The floor of a wet bench's cabinet doubles as a spill tray. Its back is open for service, and this part is the low wall that closes the tray there.

- Datums: the ground, and the rear edge of the cabinet floor, which the part's front face meets.
- The floor is 12.7 mm thick. The tray measures 1,956 mm between its end walls and 1,410 mm from front to back.
- The tray must hold 450 litres of leaked liquid, density up to 1.2, with its pipe holes sealed.
- What stands in the tray takes up about 30 litres below 150 mm above the ground, and 1.25 litres for each mm above that.
- An upright post, 12.7 mm wide, meets the front face at mid-length.
- Fitters reach over the part to drain pipes 184 mm above the ground, so it should be no higher than it needs to be.
- The liquid may be alkaline cleaner or dilute sulphuric acid, at up to 50 °C.
- 20 are needed each year.

How high must it be? At 217 mm above the ground the tray holds 2.757 × 204 = 563 litres, less about 114 taken up by its contents, which is just the 450 asked. I make the kerb 280 mm high. The 63 mm above that level is margin for a bench that stands a little out of level and for liquid that surges. A 200 mm kerb would hold only about 420 litres, and a much higher one would get in the fitter's way.

It is polypropylene (PP), which takes acid and alkali and can be welded leak-tight to a PP floor and ends. The router cuts it as a plain rectangle, 1,956 mm long to fit between the end walls.

Its top edge is free, so I treat it as a cantilever from the floor. Filled to the top, the tray bends it with 0.00315 × 267² / 6 = 37 N·mm per mm. In 12.7 mm sheet that is 1.4 MPa, against 3.5 MPa allowed at the welds. A 6 mm sheet would see 6.2 MPa.

The model, in FreeCAD:

```python
"""Kerb, lying flat: y = 0 is its bottom edge, on the ground, and z = 0 its front face, which meets the floor."""

import FreeCAD as App
import Part
from FreeCAD import Vector

LENGTH = 1981
SHEET = 12.7
INSIDE = LENGTH - 2 * SHEET
KERB_H = 280

result = Part.makeBox(INSIDE, KERB_H, SHEET, Vector(-INSIDE / 2, 0, 0))
Part.show(result)
```
